A loader lifts this vessel against the lower neck of a quartz tube, to close it for vacuum or argon. Measure up from the top of its base plate, on the tube's axis.

The base has a centring spigot, 73.9 mm across and 1.5 mm high. At 82 mm the vessel meets a centring ring with 76 mm lips, 4.5 mm high, and an 85 × 5.3 mm O-ring. The ring clamp has 15° flanks for a 114 mm rim. It must catch the rim while the vessel still hangs 1 mm low, then lift it.

Three pipe spigots enter at 17 mm: 17.9 mm for the pump on the right, and 11.9 mm for a relief valve at the back and for a gas manifold in front, turned 10° to the right. At assembly the vessel slips over a 50 mm washer on a central post.

Inside there are 1.3 × 10⁻⁵ mbar, or argon at up to 0.3 bar. Forty a year.

Vacuum, a clean seal face and welded pipes point to stainless 304. The cup is turned from hollow bar with the seal face cut last, then cross-drilled, welded and electropolished.

Bore and outside are 74 and 83 mm. The 4.5 mm wall is hardly loaded, 0.1 × 41.5 / 4.5 = 0.9 MPa under vacuum, but it gives the three pipe spigots a bore to sit square in before welding. Their holes are 18 and 12 mm, 0.1 mm over the spigots.

The rim is 114 mm across with a 15° back, so closing the clamp draws the cup upward. Over its outermost 2 mm the back is eased by up to 0.8 mm. Without that, the clamp's lips would strike the edge of a cup that still hangs low.

A recess of 76.2 mm, 5 mm deep, takes the centring ring's 4.5 mm lips without bottoming. Its 0.5 mm chamfer helps them in.

CAD program (build123d, mm):

```python
"""Closure cup."""

from functools import cache
from math import cos, radians, sin, tan
from build123d import *

UP = (0, 0, 1)
RIGHT = (1, 0, 0)
BACK = (0, 1, 0)
CUT = Mode.SUBTRACT
LEAD_IN = 0.5
FORK_TOP = 771
CUSHION_H = 20
NECK_D = 83
NECK_BORE = 74
CLOSURE = (114, 76.2)
KF_RIM, KF_RECESS, KF_WEB, KF_SLOPE = 3, 2.5, 3.9, tan(radians(15))
CLOSURE_RECESS = 5
RIM_LEAD_IN = (2, 0.8)  # on the backs of the closure's rims, width and depth: the clamp's lips get under a cup whose seal isn't squeezed yet
STUB_D = 12
CLAMP_Z = 885
CUP_BASE_Z, CUP_BASE_T = FORK_TOP + CUSHION_H, 10
BRANCH_HOLE = 18
CUP_Z = CUP_BASE_Z + CUP_BASE_T
BRANCH_Z = 818
MANIFOLD_TURN = 10


def at(point, z=UP, x=None):
    """A place whose own z axis, and x axis if given, point the given ways."""
    return Plane(origin=point, x_dir=x, z_dir=z).location


def polar(r, angle):
    return r * cos(radians(angle)), r * sin(radians(angle))


def outline(points, plane=Plane.XY):
    """A closed sketch; a third number rounds that corner."""
    with BuildSketch(plane) as sketch:
        with BuildLine():
            Polyline(*[p[:2] for p in points], close=True)
        make_face()
        for u, v, radius in [p for p in points if len(p) == 3]:
            fillet(sketch.vertices().sort_by_distance((u, v, 0))[0], radius)
    return sketch.sketch


def turned(points, mode=Mode.ADD):
    """Revolves an outline of radii and heights about z."""
    revolve(outline(points, Plane.XZ), Axis.Z, mode=mode)


def rods(d, length, starts=((0, 0, 0),), way=UP, mode=Mode.ADD):
    with Locations(*[at(p, way) for p in starts]):
        Cylinder(d / 2, length, align=(Align.CENTER, Align.CENTER, Align.MIN), mode=mode)


def holes(d, depth, mouths=((0, 0, 0),), way=UP):
    rods(d, depth, mouths, way, CUT)


def clamp_face(size, tube, bore, z, way=1):
    """The outline of a clamp flange whose face lies at z, from the tube's outside round to its bore."""
    (outside, recess), (width, drop) = (d / 2 for d in size), RIM_LEAD_IN
    rim, mouth, floor = [(outside, KF_RIM)], [(recess, 0)], KF_RECESS
    if size == CLOSURE:
        rim, mouth, floor = [(outside - width, KF_RIM + width * KF_SLOPE), (outside, KF_RIM - drop)], [(recess + LEAD_IN, 0), (recess, LEAD_IN)], CLOSURE_RECESS
    points = [(tube / 2, KF_RIM + (outside - tube / 2) * KF_SLOPE), *rim, (outside, 0), *mouth, (recess, floor), (bore / 2, floor)]
    return [(r, z - way * depth) for r, depth in points]


@cache
def make_closure_cup():
    with BuildPart() as piece:
        turned([(NECK_BORE / 2, 0), (NECK_D / 2, 0), *clamp_face(CLOSURE, NECK_D, NECK_BORE, CLAMP_Z - KF_WEB / 2 - CUP_Z)])
        holes(BRANCH_HOLE, NECK_D, [(0, 0, BRANCH_Z - CUP_Z)], RIGHT)
        for way in (BACK, (*polar(1, MANIFOLD_TURN - 90), 0)):
            holes(STUB_D, NECK_D, [(0, 0, BRANCH_Z - CUP_Z)], way)
    return piece.part


result = make_closure_cup()
```
